Stands on the deck of a small carrier, over a driven wheel, and steadies the plate that holds the top of its lift. Datum: the carrier's centre, on the deck's upper face; x outward, y along.

- Deck: M5 threads at x 181, y ±74.
- Top plate: its underside is at height 296.5. M5 screws come down through it at x 114, y ±28.
- Outer cover: inner face at x 198.5. It slides on along y and is screwed at y ±48, height 51, with M4. Paint must not be scraped off.
- Wheel hood on the deck: 112 long, centred on y 0, 30 high, out to x 188.
- Load: 100 N along y at the top plate, when a laden carrier brakes.
- Indoors. 200 a year, the same piece left and right.

The frame has to reach from a foot near the carrier's edge to a plate well inside it, and offer the cover a flat face. One sheet does this: 3 mm 5052-H32, laser cut and bent twice. It takes tight bends without cracking.

The web's outer face stands at x 198, which gives the sliding cover 0.5 mm. Two 6 mm holes take rivet nuts with thin heads, and these are the cover's seats. They stand 0.3 mm proud, so over them the cover has only 0.2 mm, and 0.06 mm once paint has taken up to 0.14. A folded cover 397 mm wide inside is not that true, so the heads can scrape its paint: as drawn, the frame misses this need. The rivet nuts must give way to M4 nuts pressed in from the inside, in 5.4 mm holes. The web is then flush and is itself the seat, and the cover has 0.36 mm beside its paint everywhere.

The braking load lies in the web's own plane, where sheet is stiff. The web is 180 mm wide at the foot, so the deck screws stand 148 mm apart, and it tapers to 84 mm at the top. An arch, 122 mm wide and 34 high, clears the wheel hood by 5 mm at each end and 4 above. A slot of 170 x 56 mm saves about 70 g.

The top flange reaches in to x 102, under both screws, and has holes for pressed-in M5 nuts. It is symmetrical along y, so one piece serves both sides.

CAD program (CadQuery, mm):

```python
"""Side frame. The right one; it straddles the drive wheel. Heights are from the floor; the deck's upper face is at 110."""

import cadquery as cq

SIDES = (-1, 1)
CLEAR = {3: 3.4, 4: 4.5, 5: 5.5, 6: 6.6, 8: 9, 10: 11}
CLINCH = {3: (4.2, 6.3, 1.5), 4: (5.4, 7.9, 2), 5: (6.4, 8.7, 2), 6: (8.7, 11, 4)}  # shank, body, height
THIN_NUT = (6, 10, 6.8, 0.3)  # rivet nut M4: outside, length, and its reduced head
DECK = 110
HALF = 200
TOP = 418
COVER_T = 1.5
INSIDE, UNDER_TOP = HALF - COVER_T, TOP - COVER_T
COVER_PLAY = 0.5  # between the web and the cover; paint takes 0.14 at most, and under each screw a nut's head is the seat
FRAME_OUT = INSIDE - COVER_PLAY
SIDE_SCREW_Y = 48
COVER_SCREW_Z = 161
PLATE_T = 10
POST_TOP = UNDER_TOP - PLATE_T
FRAME_T = 3
FRAME_SCREWS = [(114, s * 28) for s in SIDES]
FRAME_FEET = [(181, s * 74) for s in SIDES]
FRAME_FOOT_W, FRAME_TOP_W, FRAME_ARCH, FRAME_FOOT_IN, FRAME_TOP_IN = 180, 84, (122, 34), 172, 102

FRAME_COVER_SCREWS = [(s * SIDE_SCREW_Y, COVER_SCREW_Z) for s in SIDES]

foot, top, web = FRAME_FOOT_W / 2, FRAME_TOP_W / 2, cq.Plane.named("YZ", (FRAME_OUT, 0, 0))
right = [(foot, DECK), (foot, COVER_SCREW_Z + 15), (top, POST_TOP - 25), (top, POST_TOP)]

# Sheet bent square, at an inner radius of its thickness
bend = 2 * FRAME_T
sheet = (
    cq.Workplane("XZ", origin=(0, foot, 0))
    .moveTo(FRAME_FOOT_IN, DECK)
    .lineTo(FRAME_OUT - bend, DECK)
    .tangentArcPoint((bend, bend))
    .lineTo(FRAME_OUT, POST_TOP - bend)
    .tangentArcPoint((-bend, bend))
    .lineTo(FRAME_TOP_IN, POST_TOP)
    .lineTo(FRAME_TOP_IN, POST_TOP - FRAME_T)
    .lineTo(FRAME_OUT - bend, POST_TOP - FRAME_T)
    .tangentArcPoint((FRAME_T, -FRAME_T))
    .lineTo(FRAME_OUT - FRAME_T, DECK + bend)
    .tangentArcPoint((-FRAME_T, -FRAME_T))
    .lineTo(FRAME_FOOT_IN, DECK + FRAME_T)
    .close()
    .extrude(FRAME_FOOT_W)
)

outline = cq.Workplane(web).polyline(right + [(-y, z) for y, z in right[::-1]]).close().extrude(-FRAME_OUT)
arch = (
    cq.Workplane(web)
    .center(0, DECK)
    .rect(FRAME_ARCH[0], 2 * FRAME_ARCH[1])
    .extrude(-FRAME_OUT)
    .edges("|X")
    .fillet(10)
)
window = cq.Workplane(web).center(0, 275).slot2D(170, 56, 90).extrude(-FRAME_T)

foot_holes = (
    cq.Workplane("XY", origin=(0, 0, DECK))
    .pushPoints(FRAME_FEET)
    .circle(CLEAR[5] / 2)
    .extrude(FRAME_T)
)
top_holes = (
    cq.Workplane("XY", origin=(0, 0, POST_TOP))
    .pushPoints(FRAME_SCREWS)
    .circle(CLINCH[5][0] / 2)
    .extrude(-FRAME_T)
)
cover_holes = cq.Workplane(web).pushPoints(FRAME_COVER_SCREWS).circle(THIN_NUT[0] / 2).extrude(-FRAME_T)

result = (
    sheet.intersect(outline)
    .cut(arch)
    .cut(window)
    .cut(foot_holes)
    .cut(top_holes)
    .cut(cover_holes)
)
```
